On an exoskeleton's hip axis, with z outward from the wearer's side, this part joins a drive to its frame: it enters a 78.2 mm bore in a plate at z 3–8, with seven M4 screws on R44.5 at 45° steps from 45°. It holds a 50 × 66 × 8 bearing at z 2–10 under a retainer (six M2.5, R35.9, from 30°), an encoder reader (two M2 at 35.7, ±4), a Ø57.96 ring gear and cover at z 11.5–25 with three Ø2.5 keys at R28.9 (180°, ±60°), a stator of bore 62 at z 15–25 with 14 mm leads at 0° above z 10, and a motor cover of bore 96 from z 12 (six M2.5, R52.5, at 30, 90, 148, 212, 270, 330°; four 2.2 mm screws pass at 130, 165, 195, 230°). Peak gear torque is 35 N m; 400 a year.

Nearly every interface is round and shares one axis, so I turn the part from 6061 and then mill and drill it. The aluminium also leads the stator's heat into the frame.

The ring gear sits inside the stator, which leaves a sleeve only 1.98 mm thick between the 58 mm bore and the 61.96 mm stator seat. The key notches leave 0.8 mm of it. The three keys share 35 N m / 28.9 mm = 1.2 kN, so about 400 N each; on 1.15 × 5 mm of wall that is 70 MPa.

The bearing's seat is 66.03 mm, for bonding. The housing ends at z 2.3, 0.3 short of the bearing's face, so the retainer nips the outer ring. A flange of 111 mm, 4 mm thick at its rim, rests on the frame plate and takes the M4 threads. At 0° a groove 16 mm wide lets the leads out and leaves 2 mm of flange under them.

CAD program (FreeCAD, mm):

```python
"""Drive housing."""

import math
import FreeCAD as App
import Part
from FreeCAD import Vector

CLEAR = {2: 2.4, 2.2: 2.6, 2.5: 2.9, 2.9: 3.4, 3: 3.4, 4: 4.5, 5: 5.5}  # clearance holes
RING_KEY_R, RING_KEY_D, RING_KEY_Z = 28.9, 2.5, 13.6
RING_KEY_ANGLES, COVER_KEY_ANGLES = (180,), (-60, 60)  # the longer two key the gear cover too
HOUSING_END = 2.3  # 0.3 short of the bearing's face, so that the retainer nips the outer ring
HOUSING_SECTION = [(33.4, HOUSING_END), (38.5, HOUSING_END), (38.98, 2.8), (38.98, 8), (55.5, 8), (55.5, 12), (47.98, 12), (47.98, 12.7), (47.7, 13), (32.5, 13), (32.5, 15),
                   (30.98, 15), (30.98, 24.5), (30.5, 25), (29.4, 25), (29, 24.6), (29, 11.5), (27.5, 11.5), (27.5, 10.5), (31.5, 10.5), (31.5, 10), (33.015, 10), (33.015, 2.7)]
FLANGE_Z = 8
FLANGE_TOP = 12
BEARING_Z = 2
STACK = (15, 25)
LEAD_WAY = (35, 16, 10)  # groove for the stator's leads: from this radius, width, floor
BOLT_R, BOLT_ANGLES = 44.5, (45, 90, 135, 180, 225, 270, 315)
RIM_R, COVER_ANGLES, CAP_ANGLES = 52.5, (30, 90, 148, 212, 270, 330), (130, 165, 195, 230)
RETAINER_R, RETAINER_ANGLES = 35.9, (30, 90, 150, 210, 270, 330)
READER_HOLES = [(35.7, -4), (35.7, 4)]


def polar(radius, angles):
    return [(radius * math.cos(math.radians(a)), radius * math.sin(math.radians(a))) for a in angles]


def holes(places, d, start, end):
    return [Part.makeCylinder(d / 2, end - start, Vector(x, y, start)) for x, y in places]


def turned(section):
    """Revolves a half section about z."""
    points = [Vector(r, 0, z) for r, z in section]
    face = Part.Face(Part.makePolygon(points + points[:1]))
    return face.revolve(Vector(0, 0, 0), Vector(0, 0, 1), 360)


def lead_way():
    radius, width, floor = LEAD_WAY
    box = Part.makeBox(30, width, STACK[0] - floor, Vector(radius, -width / 2, floor))
    upright = [e for e in box.Edges if e.BoundBox.ZLength > 1]
    return box.makeFillet(3.5, upright)


housing = turned(HOUSING_SECTION)
housing = housing.cut(lead_way())
housing = housing.cut(holes(polar(RING_KEY_R, RING_KEY_ANGLES + COVER_KEY_ANGLES), RING_KEY_D + 0.06, RING_KEY_Z, STACK[1]))
housing = housing.cut(holes(polar(BOLT_R, BOLT_ANGLES), 4, FLANGE_Z, STACK[0]))
housing = housing.cut(holes(polar(RIM_R, COVER_ANGLES), 2.5, FLANGE_Z, FLANGE_TOP))
housing = housing.cut(holes(polar(RIM_R, CAP_ANGLES), CLEAR[2.2], FLANGE_Z, FLANGE_TOP))
housing = housing.cut(holes(polar(RETAINER_R, RETAINER_ANGLES), 2.5, BEARING_Z, STACK[0]))
housing = housing.cut(holes(READER_HOLES, 2, BEARING_Z, STACK[0]))

result = housing.removeSplitter()
Part.show(result)
```
